Design the front half of a drone's tilting camera head. The user turns the head by hand, from 10° above level to straight down, and it must stay where it is put.

Datum: the middle of the tilt axis; x along the axis, y up, z forward, in mm.

- Rear half: meets this one at z 0, with two pegs 1.4 in diameter and 2.4 long at x ±7.3, y 6.
- Cheeks of the bracket: inner faces at x ±12.7. A fixed 4.0 stem reaches in from each to x ±9.6 and carries an O-ring of 1.0 cord next to the cheek.
- Camera module: 8.5 square, from z 3.5 to 9, centred at y 1.45; its 6.9 lens barrel ends at z 10.1. The picture must be level.
- A flat face of the bracket at y 9.9 is the upper stop.

The head is knocked in rough landings. 300,000 a year.

I part the head on its tilt axis. Each half then has an open half-round bearing for the stems, and this half needs no slide. It is moulded in ABS with 1.1 mm side walls.

The bearings run on the 4.0 mm stems with 0.2 mm of play and end 0.8 mm short of the cheeks. The 1.0 mm O-ring is squeezed by 0.2 mm in that gap and brakes the head.

Without the bearings, the half is 19.2 mm wide and 13.7 mm high, and reaches 11 mm forward. With its 0.5 mm edge radius, the upper front edge meets the bracket at 10.5° up, so the housing is its own stop.

The front is 2 mm thick, with a 0.9 mm recess round the 7 mm lens hole. The lens ends flush with the recess's floor, out of the way of knocks.

Four ribs bear on the module's flat top and bottom with 0.02 mm of room each and level the picture. Hot melt then holds the module. Two posts with 1.5 mm holes take the rear half's pegs. With 0.1 mm of play these only place the halves; solvent on the faces at z 0 bonds them.

The pegs need holes only 3 mm deep. From there to the front the posts would be solid, 3.7 mm thick against walls of 1.1 mm, and would leave sink marks on the outer corners. So the holes go on to 9 mm deep, tapering to 1.3 mm. That leaves 1 to 1.6 mm of plastic round them, and the front its 2 mm.

The model, in CadQuery:

```python
"""Camera front."""

import math
import cadquery as cq

SIDES = (1, -1)
WALL = 1
STOUT_WALL = 1.1
DRAFT, RIB_DRAFT = 1, 0.6
PLAY = 0.2
HEAD_HALF = 9.6
HEAD_LOW = -5.4
HEAD_HIGH = 8.3
HEAD_FRONT = 11
LENS_UP, LENS_D = (HEAD_LOW + HEAD_HIGH) / 2, 7
CHEEK_X = 12.7
STEM_D = 4
CORD = 1
SQUEEZE = 0.2
HEAD_PEGS = [(side * 7.3, 6) for side in SIDES]
MODULE_Z, MODULE_W, MODULE_RIBS = 3.5, 8.5, 3.2


def tan(degrees):
    return math.tan(math.radians(degrees))


def drafted(width, height, r, z0, z1, draft=DRAFT):
    """A rounded block, centred on the lens; has its outline at z0 and narrows toward z1."""
    outline = cq.Sketch().rect(width, height).vertices().fillet(r)
    return cq.Workplane("XY", origin=(0, LENS_UP, z0)).placeSketch(outline).extrude(z1 - z0, taper=draft)


def turned(profile, at=(0, 0)):
    """A profile (r, z) revolved about an axis along z."""
    return cq.Workplane("XZ", origin=(*at, 0)).polyline(profile).close().revolve(360, (0, 0, 0), (0, 1, 0))


def post(at, d, z0, z1, draft=RIB_DRAFT):
    """Stands on z0 and has its diameter at the tip, z1."""
    return turned([(0, z0), (d / 2 + abs(z1 - z0) * tan(draft), z0), (d / 2, z1), (0, z1)], at)


def bore(at, d, z0, z1, lead):
    """Opens at z0, with a lead-in chamfer."""
    r = d / 2
    return turned([(0, z0), (r + lead, z0), (r, z0 + lead), (r, z1), (0, z1)], at)


def gusset(x, width, profile):
    """A rib that stands along z, centred on x, with the side view profile (y, z), whose first corner is at its root; it has its width at the tip."""
    zs = [z for _, z in profile]
    root, tip = max(zs) + 1, min(zs) - 1
    half = width / 2 + (root - tip) * tan(RIB_DRAFT)
    wedge = (
        cq.Workplane("XZ")
        .polyline([(x - width / 2, tip), (x + width / 2, tip), (x + half, root), (x - half, root)])
        .close()
        .extrude(20, both=True)
    )
    return cq.Workplane("YZ", origin=(x, 0, 0)).polyline(profile).close().extrude(width, both=True).intersect(wedge)


def trunnions():
    """The upper halves of both, joined through the head."""
    x = CHEEK_X - CORD * (1 - SQUEEZE)
    half = [(x - 0.06, 5), (x, STEM_D / 2), (x, 0)]
    profile = [*((-x, r) for x, r in reversed(half)), *half]
    return cq.Workplane("XY").polyline(profile).close().revolve(180, (0, 0, 0), (1, 0, 0))


def trunnion_room():
    x, r = HEAD_HALF + 0.6, (STEM_D + PLAY) / 2
    half = [(x - 0.06, 3.7), (x, r), (CHEEK_X, r), (CHEEK_X, 0)]
    profile = [*((-x, r) for x, r in reversed(half)), *half]
    return cq.Workplane("XY").polyline(profile).close().revolve(360, (0, 0, 0), (1, 0, 0))


def head_wall(z, inset=0):
    return drafted(2 * (HEAD_HALF - inset), HEAD_HIGH - HEAD_LOW - 2 * inset, 2.2 - inset, 0, z)


front = (
    head_wall(HEAD_FRONT)
    .faces(">Z")
    .edges()
    .fillet(0.5)
    .union(trunnions())
    .cut(head_wall(HEAD_FRONT - 2, STOUT_WALL))
    .cut(trunnion_room())
    .cut(drafted(2 * 6.6, 2 * 4.2, 1.6, HEAD_FRONT, HEAD_FRONT - 0.9, draft=15))
    .cut(bore((0, LENS_UP), LENS_D, HEAD_FRONT - 2, HEAD_FRONT, 0.2))
)

for at in HEAD_PEGS:
    front = front.union(post(at, 3.6, HEAD_FRONT - 1.5, 0))
    # straight for the peg, then tapered as far as the front, against sink marks
    front = front.cut(turned([(0, 0), (0.95, 0), (0.75, 0.2), (0.75, 3), (0.65, HEAD_FRONT - 2), (0, HEAD_FRONT - 2)], at))

flat = MODULE_W / 2 + 0.02
side = [(flat, HEAD_FRONT - 1.6), (flat + 0.04, MODULE_Z + 2), (flat + 0.5, MODULE_Z + 1), (flat + 1.9, MODULE_Z + 1), (flat + 1.9, HEAD_FRONT - 1.6)]
for across in SIDES:
    for up in SIDES:
        front = front.union(gusset(across * MODULE_RIBS, WALL, [(LENS_UP + up * y, z) for y, z in side]))

result = front
```
